Please design the base plate of a small classroom robot car; 30,000 a year. Pupils must see the wiring through it and fix their own boards to it.

Datum: middle of the axle, y to the nose, sizes in mm.
- Two drive units press up against its underside, x ±30 to ±48.5. Each hangs on two plates, 3 thick and 10.5 wide, centred at x ±28.5 and ±50, y −20.3. They pass the deck and rest on it by heads 15.5 wide.
- Wheels: 68 diameter, from x ±53 to ±79, axis 11.6 below the underside.
- Slotted discs: 26 diameter, 3 thick, centred at x ±22.25, y 0, same axis. A sensor straddles each, with fixing holes 21.5 apart along x.
- Switch body 8.6 x 13.2 at y −27.
- Cell holder: M3 at x ±23.4, y −66.
- Caster: four M3, 29 (x) by 23 (y), centred at y −110. Its roller swings round that centre and meets the floor 14 from it.

Load: 5 N anywhere between axle and caster. Stay within 230 x 170.

Pupils have to see through it, so it is clear acrylic, 3 mm thick. Laser cutting needs no tool and makes the many owner's holes cheap.

The body is 100 mm wide and passes between the wheels. Ahead of them it spreads to about 150 mm, which shields most of each tyre. The corners where it widens are rounded to 3 mm, because acrylic cracks from sharp ones.

The inner hanging plates get slots of 3.3 x 10.8 mm. The outer ones stand across the edge, so they get open notches. A cross-shaped opening at each disc takes the disc one way and the sensor the other. The sensor's outer fixing hole falls over a drive unit, so only the inner one takes a nut.

The span is longest with the caster's roller trailing, 110 + 14 = 124 mm behind the axle. The worst bending is then 5 N × 124/4 = 155 N mm. At the holder's two 13 mm slots 74 mm of width remains: 155/(74 × 3²/6) = 1.4 MPa. Other openings' square corners are the weak spots in a fall.

CAD program (build123d, mm):

```python
"""Deck. x and y are from the middle of the axle; z = 0 is the deck's underside, 11.6 above the axle."""

from build123d import *

SIDES = (-1, 1)  # left, right
M3_CLEAR = 3.2
CASE_W = 18.5
MOUNT_X = -20.3
CASE_X = 39.25
SHAFT_L = 37
DISC_T = 3
SHEET_T, SLOT_PLAY = 3, 0.3
DECK_W, NOSE_Y, TAIL_Y, TAIL_R, TAIL_CORNER, NECK_FILLET, TIP_FILLET = 100, 79, -127, 120, 12, 3, 1
BUMPER_CURVE = ((38, 74), (64, 61.5), (75, 45))
OPENING_Y, OPENING_D = 50, 18
BUMPER_SLOT_W, NOSE_SLOT_Y, NOSE_SLOT_L = 3.2, 66, 65
SWEPT_SLOT_AT, SWEPT_SLOT_L, SWEPT_SLOT_ANGLE = (50.5, 58), 33.5, 30
WINDOW, WINDOW_PITCH, FRONT_WINDOWS_AT, REAR_WINDOWS_AT = (4.2, 7.8), 7.7, (33.5, 45), (41, -82)
CROSS_LONG, CROSS_WIDE, FORK_HOLE_PITCH = (6, 20.5), (14.5, 6.5), 21.5
HOLDER_SLOT_X, HOLDER_SLOT = 19.5, (13, 4)
SMALL_HOLE, LARGE_HOLE = 3, 4.5
SMALL_HOLES = ((7, 74.5), (25, 61), (47.5, 67), (53.5, 63.5), (59.5, 59.5), (53.5, 50), (42, 36), (40, 30.5), (25, 25),
               (46, -39), (46, -44.5), (46, -55), (46, -68.5), (45, -113), (20, -110), (27, -120), (7, -122))
CENTRE_HOLES = (15, 0, -14)
LARGE_HOLES = ((33.5, 18), (14.5, -29), (37.5, -60))
TAB_STEM = (10.5, 28.5)
CASTER_Y = -110
CASTER_HOLES = (23, 29)
HOLDER_Y = -66
SWITCH_Y = -27
SWITCH_OPENING = (9, 13.5)
INNER_TAB_X, OUTER_TAB_X = CASE_X - CASE_W / 2 - SHEET_T, CASE_X + CASE_W / 2
DISC_X = CASE_X - SHAFT_L / 2


def both_sides(*places):
    return [(side * x, y) for x, y in places for side in SIDES]


half, bumper_y = DECK_W / 2, BUMPER_CURVE[-1][1]
corner_y = TAIL_Y + TAIL_R - (TAIL_R**2 - half**2) ** 0.5
with BuildPart() as deck:
    with BuildSketch() as plan:
        with BuildLine():
            start, heading = (0, NOSE_Y), (1, 0)
            for end in BUMPER_CURVE:
                arc = TangentArc(start, end, tangent=heading)
                start, heading = end, arc % 1
            Polyline(start, (half, bumper_y), (half, corner_y))
            TangentArc((0, TAIL_Y), (half, corner_y), tangent=(1, 0))
            mirror(about=Plane.YZ)
        make_face()
        flanks = plan.vertices().filter_by(lambda v: abs(abs(v.X) - half) < 0.01).group_by(Axis.Y)
        fillet(flanks[0], TAIL_CORNER)
        fillet(plan.vertices().filter_by(lambda v: abs(abs(v.X) - half) < 0.01).group_by(Axis.Y)[-1], NECK_FILLET)
        fillet(plan.vertices().sort_by(lambda v: abs(v.X))[-2:], TIP_FILLET)
    extrude(amount=SHEET_T)

    with BuildSketch():  # bumper: sensor opening, slots and windows
        with Locations((0, OPENING_Y)):
            Circle(OPENING_D / 2)
        with Locations((0, NOSE_SLOT_Y)):
            SlotOverall(NOSE_SLOT_L, BUMPER_SLOT_W)
        for side, place in zip(SIDES, both_sides(SWEPT_SLOT_AT)):
            with Locations(place):
                SlotOverall(SWEPT_SLOT_L, BUMPER_SLOT_W, rotation=-side * SWEPT_SLOT_ANGLE)
        with Locations(*both_sides(FRONT_WINDOWS_AT)), GridLocations(WINDOW_PITCH, 0, 3, 1):
            Rectangle(*WINDOW)
    extrude(amount=SHEET_T, mode=Mode.SUBTRACT)

    with BuildSketch():  # drives: crosses for the discs and their optical forks, slots and notches for the tabs
        with Locations(*both_sides((DISC_X + DISC_T / 2, 0))):
            Rectangle(*CROSS_LONG)
            Rectangle(*CROSS_WIDE)
            with GridLocations(FORK_HOLE_PITCH, 0, 2, 1):
                Circle(SMALL_HOLE / 2)
        with Locations(*both_sides((INNER_TAB_X + SHEET_T / 2, MOUNT_X), (OUTER_TAB_X + SHEET_T / 2, MOUNT_X))):
            Rectangle(SHEET_T + SLOT_PLAY, TAB_STEM[0] + SLOT_PLAY)
    extrude(amount=SHEET_T, mode=Mode.SUBTRACT)

    with BuildSketch():  # tail: switch, holder, lead windows and caster
        with Locations((0, SWITCH_Y)):
            Rectangle(*SWITCH_OPENING)
        with Locations(*both_sides((HOLDER_SLOT_X, HOLDER_Y))):
            SlotOverall(*HOLDER_SLOT)
        with Locations(*both_sides(REAR_WINDOWS_AT)), GridLocations(0, WINDOW_PITCH, 1, 3):
            Rectangle(*WINDOW, rotation=90)
        with Locations((0, CASTER_Y)), GridLocations(CASTER_HOLES[1], CASTER_HOLES[0], 2, 2):
            Circle(M3_CLEAR / 2)
    extrude(amount=SHEET_T, mode=Mode.SUBTRACT)

    with Locations(*both_sides(*SMALL_HOLES), *[(0, y) for y in CENTRE_HOLES]):  # for the owner's boards and sensors
        Hole(SMALL_HOLE / 2)
    with Locations(*both_sides(*LARGE_HOLES)):
        Hole(LARGE_HOLE / 2)

result = deck.part
```
